U-shaped tube loops hang under a multirotor's guards and catch it if it lands tilted. Each leg of a loop ends upward and has to be closed and given something to screw to. Datum: the end of the leg, z upward.

- Leg: aluminium tube, 20 mm outside and 17 mm bore, straight for well over 50 mm.
- Above: the flat underside of a clamp. An M6 screw comes down through it on the leg's axis and stands out 8 mm. The clamp grips the hoops of two guards and has no nut: the thread in the leg's end takes its place, and the screw draws the clamp shut by it.
- Load: up to 1,000 N straight up the leg when the loop strikes at one end; otherwise the loop's own weight hangs on the screw. The thread also takes the screw's tightening pull.
- The tube must stay shut against water.
- The loop is replaced when bent, together with its closed ends, so the screw is undone and used again.
- 320 a year.

Landing loads push upward, so they should go through metal and not through a bond. I give the plug a flange of the tube's own 20 mm diameter, 2 mm thick, which sits on the tube's end: 1,000 N on 87 mm² of wall is under 12 MPa.

Below it a 16.9 mm spigot goes 26 mm into the 17 mm bore and is glued. The 0.1 mm difference is room for adhesive, and the long spigot gives the bond plenty of area for the loop's weight and the torque of tightening. Its end is chamfered so that it does not scrape the adhesive off.

The M6 thread is 16 mm deep, twice what the screw reaches, and the hole stops inside the metal, so no water gets into the leg. The pull that shuts the clamp goes from the thread straight up into the clamp's underside and not through the bond. Even at 9 kN, about the most that an M6 screw of class 8.8 is tightened to, 8 mm of thread with some 110 mm² in shear sees about 80 MPa, and 6061-T6 shears at about 200. The part is turned and parted from 6061 bar, then faced and tapped from the flange.

The part in OpenSCAD (millimetres):

```openscad
// Loop plug.

$fn = 96;
eps = 0.01;

LOOP_D = 20;
PLUG_FLANGE = 2;
PLUG_LEN = 26;
PLUG_D = 16.9;

HOLE_D = 6;
HOLE_DEPTH = 16;
PITCH = 1;

LOOP_PLUG = [
    [PLUG_D / 2 - 0.5, -PLUG_LEN],
    [PLUG_D / 2, 0.5 - PLUG_LEN],
    [PLUG_D / 2, 0],
    [LOOP_D / 2, 0],
    [LOOP_D / 2, PLUG_FLANGE]
];

// A tapped hole, down from the origin. It has three pitches of core hole under its thread.
module tapped_hole(d, depth, pitch) {
    core_depth = depth + 3 * pitch;
    translate([0, 0, -depth])
        cylinder(d = d, h = depth + eps);
    translate([0, 0, -core_depth])
        cylinder(d = d - pitch, h = core_depth + eps);
}

difference() {
    rotate_extrude()
        polygon(concat([[0, -PLUG_LEN]], LOOP_PLUG, [[0, PLUG_FLANGE]]));
    translate([0, 0, PLUG_FLANGE])
        tapped_hole(HOLE_D, HOLE_DEPTH, PITCH);
}
```
